Please design the floor of the loader's tub. It joins the two side plates and carries the tank, a sound unit and the battery tray. Take x rearward and z up from the ground.

The side plates' inner faces are 68 mm apart, and each plate is 2 mm thick. Their lower edges run level at z = 21 from x = -38 to x = 93.5, then climb at 20° for 35 mm. Each edge has four notches, 6.3 mm long and 2 mm deep: two centred at x = 5 and 55, two at 10 and 29 mm up the slope. Two M2 screws pass up through the slope, 19 mm along it and 20 mm either side of the middle, to clamp a belly guard below to the battery tray above.

The machine weighs 35 N and carries 10 N more. It works in damp sand. The sides are welded on and everything is painted. We need 300 a year.

The floor has to set the side plates square and at the right distance while they are welded, so it should locate itself. I make it from one 2 mm stainless 304 sheet, laser-cut and bent once by 20° with a 2 mm inside radius. One bent sheet saves the cross seam that two plates would need at the foot of the slope.

The body is 68 mm wide and fits between the sides. Four tabs on each edge, 6 mm long, enter the notches with 0.15 mm to spare at each end. They reach 2 mm out, flush with the sides' outer faces, where they can be welded and dressed. The tabs on the slope start 7 mm from the bend, so the bend doesn't distort them.

The sloping part is 34.5 mm long and stops 0.5 mm short of the sides' edge. Two 2.4 mm holes clear the M2 screws. Green paint follows the welding.

The part in OpenSCAD (millimetres):

```openscad
// Floor.

$fn = 96;

CLEAR = 2.4;  // hole for an M2 screw
PLATE = 2;
TUB = 36;
NOSE = -38;
INSIDE = TUB - PLATE;
BELLY = [93.5, 21];
BELLY_ANGLE = 20;
BELLY_RUN = 35;
FLOOR_TABS = [5, 55];
BELLY_TABS = [10, 29];
TAB = 6;
GUARD_SCREWS = [[19, -20], [19, 20]];

BEND_STEPS = 8;
eps = 0.01;

function polar(point, length, angle) = point + length * [cos(angle), sin(angle)];

function arc(centre, r, from, to) = [
    for (i = [0:BEND_STEPS]) polar(centre, r, from + (to - from) * i / BEND_STEPS)
];

module on_floor() {
    translate([0, 0, BELLY[1]]) children();
}

module on_belly() {
    translate([BELLY[0], 0, BELLY[1]]) rotate([0, -BELLY_ANGLE, 0]) children();
}

module tabs(places) {
    for (x = places)
        translate([x - TAB / 2, -TUB, 0]) cube([TAB, 2 * TUB, PLATE]);
}

// The section of a bent sheet: points run anticlockwise, first along its outside
module sheet() {
    tail = polar(BELLY, BELLY_RUN - 0.5, BELLY_ANGLE);
    bend_centre = polar(BELLY, 2 * PLATE / cos(BELLY_ANGLE / 2), 90 + BELLY_ANGLE / 2);
    rotate([90, 0, 0])
        linear_extrude(2 * INSIDE, center = true)
            polygon(concat(
                [[NOSE, BELLY[1]]],
                arc(bend_centre, 2 * PLATE, -90, BELLY_ANGLE - 90),
                [tail, polar(tail, PLATE, 90 + BELLY_ANGLE)],
                arc(bend_centre, PLATE, BELLY_ANGLE - 90, -90),
                [[NOSE, BELLY[1] + PLATE]]
            ));
}

module screws() {
    for (p = GUARD_SCREWS)
        translate([p[0], p[1], -eps]) cylinder(d = CLEAR, h = PLATE + 2 * eps);
}

difference() {
    union() {
        sheet();
        on_floor() tabs(FLOOR_TABS);
        on_belly() tabs(BELLY_TABS);
    }
    on_belly() screws();
}
```
